Twelve wound teeth are pushed together into a stator of 90 mm diameter and must stay a true ring while they are soldered, handled and put into a housing heated to 160 °C; this part does that, once on each end face. Every tooth offers a 1.8 mm hole, 42.1 mm from the axis, the first at 15° and the rest every 30°. Coil insulators fill the space inside 40.9 mm radius, the housing narrows to 44.5 mm radius, two 3 mm pins centred 45.3 mm out must pass on one end, and 2.9 mm above the steel another casting begins. The yearly need is 24,000.

The space left is a narrow band: 40.9 mm radius inside, and outside the pins' inner edge at 45.3 − 1.5 = 43.8 mm. The ring therefore runs from 41.1 to 43.7 mm radius, and at 2 mm thick it stays 0.9 mm under the casting.

Twelve pegs on so slim a ring are simplest moulded in one piece. PPS-GF40 is stiff, insulates, and survives the short stay in a housing at 160 °C.

The pegs are 1.65 mm, which gives 0.15 mm of play in the holes, so that twelve at once will enter in spite of small errors in pitch. They are 4 mm long, enough to reach through eight 0.5 mm sheets, and the last 1.5 mm tapers to find the hole. The free edge of the ring is rounded by 0.4 mm. The same ring fits both ends.

CAD program (CadQuery, mm):

```python
"""Retaining ring."""

import cadquery as cq

TEETH = 12
FIRST_TOOTH = 105
RING_PEG_R = 42.1
RING_PEG_D = 1.8
PEG_PLAY = 0.15
RING_ID, RING_OD, RING_T, RING_PEG_L = 82.2, 87.4, 2, 4

section = (
    cq.Sketch()
    .polygon([
        (RING_ID / 2, 0),
        (RING_OD / 2, 0),
        (RING_OD / 2 - 0.1, RING_T),
        (RING_ID / 2 + 0.1, RING_T),
        (RING_ID / 2, 0),
    ])
    .vertices(">Y")
    .fillet(0.4)
)
ring = cq.Workplane("XZ").placeSketch(section).revolve(360, (0, 0), (0, 1))

peg_r = (RING_PEG_D - PEG_PLAY) / 2
peg = (
    cq.Workplane("XZ")
    .polyline([
        (0, 0),
        (peg_r, 0),
        (peg_r, 1.5 - RING_PEG_L),
        (RING_PEG_D / 2 - 0.3, -RING_PEG_L),
        (0, -RING_PEG_L),
    ])
    .close()
    .revolve(360, (0, 0), (0, 1))
)
pegs = (
    cq.Workplane("XY")
    .polarArray(RING_PEG_R, FIRST_TOOTH, 360, TEETH)
    .eachpoint(lambda loc: peg.val().moved(loc))
)

result = ring.union(pegs)
```
